Four of these hold up the plate that carries a robot's neck drive, so we need 600 a year.

They stand on a 100 mm square between a 2 mm base plate and a 3 mm upper plate, whose facing sides are 253 mm apart. Both plates have 4.5 mm holes on that square. Bought cable clips must snap onto one of them.

When a child pushes the head, the upper plate sees up to 30 N sideways. A hand leaning on the edge of the head adds 100 N downwards, 125 mm off the middle of the square. The head runs in a socket with a 2 mm gap, so I'd like the plate to sway well under 0.5 mm. A collar bonded into that socket, as part of the body's shell, surrounds the drive's bearing housing just above the plate, with 0.3 mm of play all round. Indoor use.

Sway decides the thickness here, not strength. Four 10 mm aluminium rods with their ends held square move 30 × 253³ / (4 × 12 × 70,000 × 491) = 0.3 mm under the side push. That is the least to expect, because both plates are thin sheet and bend: if the base plate let the posts' lower ends tip freely, it would be four times as much, 1.2 mm. So the posts alone don't assure the 0.5 mm. The collar does, if it is centred: after 0.3 mm the housing rests against it, and the shell, which is far stiffer sideways than the posts, takes the rest of the push. But the shell has 0.5 mm of play on the base plate until its screws are tight, so the collar may end up touching the housing on one side, which leaves 0.3 + 0.3 = 0.6 mm on the other. So before the head goes on, wrap 0.25 mm film round the housing inside the collar, tighten the shell's screws, and pull the film out. The collar is then at most 0.05 mm off centre, and the housing rests against it after 0.35 mm at most. Judge the sway with the shell on. Rods of 6 mm alone would allow over 2 mm, more than the socket's gap. Ten millimetres is also a common size for snap-on cable clips. The leaning hand, if it leans towards a corner, puts about 25 + 88 = 113 N on the post there, which is far from buckling it.

Each post is a length of bar, so turning only has to face it to 253 mm, break the edges by 0.5 mm and tap both ends. The M4 threads are 10 mm deep in 14 mm drillings, enough for a 10 mm screw through either plate. Both ends are alike, so a post can't be fitted upside down. I use 6061-T6, which cuts cleanly and holds a thread well.

The model, in build123d:

```python
"""Post."""

from build123d import *

BASE_Z = 10
BASE_T = 2
POST_D = 10
POST_THREAD = 10
POST_DRILL = 14
NECK_Z = 265
PITCH = {2: 0.4, 2.5: 0.45, 3: 0.5, 4: 0.7, 5: 0.8}
LEAD_IN = 0.5
BASE_TOP = BASE_Z + BASE_T
POST_L = NECK_Z - BASE_TOP
UP = (Align.CENTER, Align.CENTER, Align.MIN)
DOWN = (Align.CENTER, Align.CENTER, Align.MAX)

with BuildPart() as part:
    Cylinder(POST_D / 2, POST_L, align=UP)
    chamfer(part.edges().filter_by(GeomType.CIRCLE), LEAD_IN)
    with Locations(Pos(0, 0, POST_L), Rot(180, 0, 0)):
        Cylinder(2, POST_THREAD, align=DOWN, mode=Mode.SUBTRACT)
        Cylinder((4 - PITCH[4]) / 2, POST_DRILL, align=DOWN, mode=Mode.SUBTRACT)

result = part.part
```
